Inside a manipulator's wrist, two 1.2 mm steel cables turn a small gear pinion back and forth. We need the drum that they wind on. Each cable ends in a swaged ball of 2.5 mm, and they pull in opposite senses.

The drum goes on the pinion's ground seat, 13.03 mm in diameter, against a 13.8 mm collar that begins 12.5 mm from the wrist's middle plane. A second drum sits on the other side of that plane. The cables come down 7.5 mm from the plane, through slots that reach 16 mm to each side of the axle. The wrist's shell leaves a radius of 16.5 mm. The pinion turns 680° each way from its middle position and needs 1.84 N m. Yearly need: 320.

The torque is fixed, so the drum is as large as the shell allows. Its rim is 15.7 mm in radius, 0.8 mm inside the shell, and the cable's middle runs at 14.5 mm. The pull is then 1.84 / 0.0145 = 127 N.

With the pinion in the middle, each cable has two turns and 45° on the drum, so about 85° is left at the end of travel. Together they advance by 4.25 turns x 1.2 = 5.1 mm. With each cable's own 1.2 mm and 0.2 mm to each flank, that fits a groove 8 mm wide in a drum 10 mm long.

Each ball lies in a 3.2 mm hole drilled along the drum, behind a 1.4 mm hole up to the groove. The 13 mm bore is a press fit on the pinion, so no screw takes room. The drum is turned from 7075-T6, bore and groove in one holding.

CAD program (OpenSCAD, mm):

```openscad
// Wrist drum.

$fn = 96;
eps = 0.01;

CABLE_D = 1.2;
// a cable ends in a swaged ball of 2.5, which lies behind a hole that it can't pass
BALL_POCKET = 3.2;
CABLE_HOLE = 1.4;
// a drum's two anchors: from its x, and from its groove's flanks
ANCHOR_ANGLE = 45;
ANCHOR_IN = 0.8;
WRIST_PINION_D = 13;
WRIST_DRUM_R = 14.5;
WRIST_DRUM_RIM = 15.7;
WRIST_DRUM = [2.5, 12.5];
WRIST_GROOVE = [3.5, 11.5];

// Where a cable that is wound on counter-clockwise (1) or clockwise (-1) ends in its drum.
function anchor_z(groove, sense) = -groove[sense < 0 ? 1 : 0] - sense * ANCHOR_IN;

// In a drum, for two cables: a pocket under the groove for each one's ball, and the hole through which it comes up.
module cable_anchors(r, groove, faces) {
    floor_r = r - CABLE_D / 2;
    for (sense = [1, -1])
        rotate([0, 0, -sense * ANCHOR_ANGLE])
            translate([floor_r - BALL_POCKET, 0, 0]) {
                translate([0, 0, -faces[1] - eps])
                    cylinder(d = BALL_POCKET, h = faces[1] - faces[0] + 2 * eps);
                translate([0, 0, anchor_z(groove, sense)])
                    rotate([0, 90, 0])
                        cylinder(d = CABLE_HOLE, h = BALL_POCKET + eps);
            }
}

module wrist_drum() {
    bore = WRIST_PINION_D / 2;
    floor_r = WRIST_DRUM_R - CABLE_D / 2;
    rim = WRIST_DRUM_RIM;
    chamfer = 0.2;
    difference() {
        rotate_extrude()
            polygon([
                [bore, -WRIST_DRUM[0]],
                [rim, -WRIST_DRUM[0]],
                [rim, -WRIST_GROOVE[0]],
                [floor_r, -WRIST_GROOVE[0]],
                [floor_r, -WRIST_GROOVE[1]],
                [rim, -WRIST_GROOVE[1]],
                [rim, -WRIST_DRUM[1]],
                [bore + chamfer, -WRIST_DRUM[1]],
                [bore, -WRIST_DRUM[1] + chamfer]
            ]);
        cable_anchors(WRIST_DRUM_R, WRIST_GROOVE, WRIST_DRUM);
    }
}

wrist_drum();
```
